Design the carrier for a sweeper's navigation computer, network switch and voltage converter.

- Datum: x from the machine's middle, y ahead of the rear axle, z above the floor.
- It joins a welded hoop of 25.4 square tube: front face at y 912.7, legs centred on x ±304.6, top bar centred on z 917, corners bent to a 90 mm radius.
- Units face forward, each with two M4 screws, one above the other:
  - computer, 210 wide, 1.9 kg: x −100, z 739 and 891
  - switch, 80 wide, 0.3 kg: x 65, z 754 and 876
  - converter, 74 wide, 0.3 kg: x 165, z 772 and 858
- Cable bundles must pass from front to rear beside the units, inside the hoop.
- Vibration from driving; dry. 300 a year.

Only 2.5 kg hangs here, so a flat sheet is enough. I laser it from 3.04 mm S235 with no bends and weld it to the front of the hoop, before the frame is coated.

Its outline follows what it must reach. The top edge lies on the middle of the hoop's top bar, which gives 12.7 mm of overlap for the weld. At the bottom two ears, 40 high at their ends, run out to the legs, so the sheet is held on three sides and can't flap.

Between ears and top bar the sheet is only 429 wide. That holds all three units and leaves an open window at each side for the cables; it also keeps clear of the hoop's bent corners.

The six holes are tapped M4, so the units need no nuts behind the sheet.

The model, in build123d:

```python
"""Computer panel. It is welded across the fourth hoop, under the hood."""

import math
from build123d import *

CUT = Mode.SUBTRACT
SIDES = (1, -1)
T3 = 3.04
FRAME_HALF = 330
RAIL = 50.8
RAIL_X = FRAME_HALF - RAIL / 2
TUBE = 25.4
HOOP_Z = 917
HOOP_R = 90
HOOP_Y = (-60, 335, 655, 900)
COMPUTER_Y, PANEL_UNIT_Z = HOOP_Y[3] + TUBE / 2 + T3, 815
PANEL_UNITS = {"Computer": ((-100,), PANEL_UNIT_Z, (210, 140, 60)), "Network switch": ((65,), PANEL_UNIT_Z, (80, 110, 30)), "Converter": ((165,), PANEL_UNIT_Z, (74, 74, 32))}
EAR = 12


def outline(points):
    """A flat face through corners (u, v) or (u, v, radius)."""
    corners, legs = [Vector(*p[:2]) for p in points], []
    for k, (point, here) in enumerate(zip(points, corners)):
        back, on = (corners[k - 1] - here).normalized(), (corners[(k + 1) % len(corners)] - here).normalized()
        if len(point) > 2:
            half = math.radians(back.get_angle(on)) / 2
            run = point[2] / math.tan(half)
            legs.append([here + back * run, here + (back + on).normalized() * (point[2] / math.sin(half) - point[2]), here + on * run])
        else:
            legs.append([here])
    edges = []
    for leg, after in zip(legs, legs[1:] + legs[:1]):
        if len(leg) > 1:
            edges.append(Edge.make_three_point_arc(*leg))
        edges.append(Edge.make_line(leg[-1], after[0]))
    face = Face(Wire(edges))
    return face if face.normal_at().Z > 0 else -face


def mirrored(half):
    """Corners of a symmetric outline from those of its right half."""
    return [*half, *((-p[0], *p[1:]) for p in reversed(half))]


def end_plane(y):
    """Sketch plane (x, z) at y; it faces the rear."""
    return Plane.XZ.offset(-y)


def punch(spots, d):
    """Round holes in the sketch that is being drawn."""
    with Locations(*spots):
        Circle(d / 2, mode=CUT)


def unit_screws(units):
    return [(x, at + end * (size[1] + EAR) / 2) for xs, at, size in units.values() for x in xs for end in SIDES]


foot = PANEL_UNIT_Z - 88
with BuildPart() as plate:
    with BuildSketch(end_plane(COMPUTER_Y)):
        add(outline(mirrored([(RAIL_X, foot, 4), (RAIL_X, foot + 40, 4), (RAIL_X - HOOP_R, foot + 60, 10), (RAIL_X - HOOP_R, HOOP_Z, 4)])))
        punch(unit_screws(PANEL_UNITS), 4)
    extrude(amount=T3)

result = plate.part
```
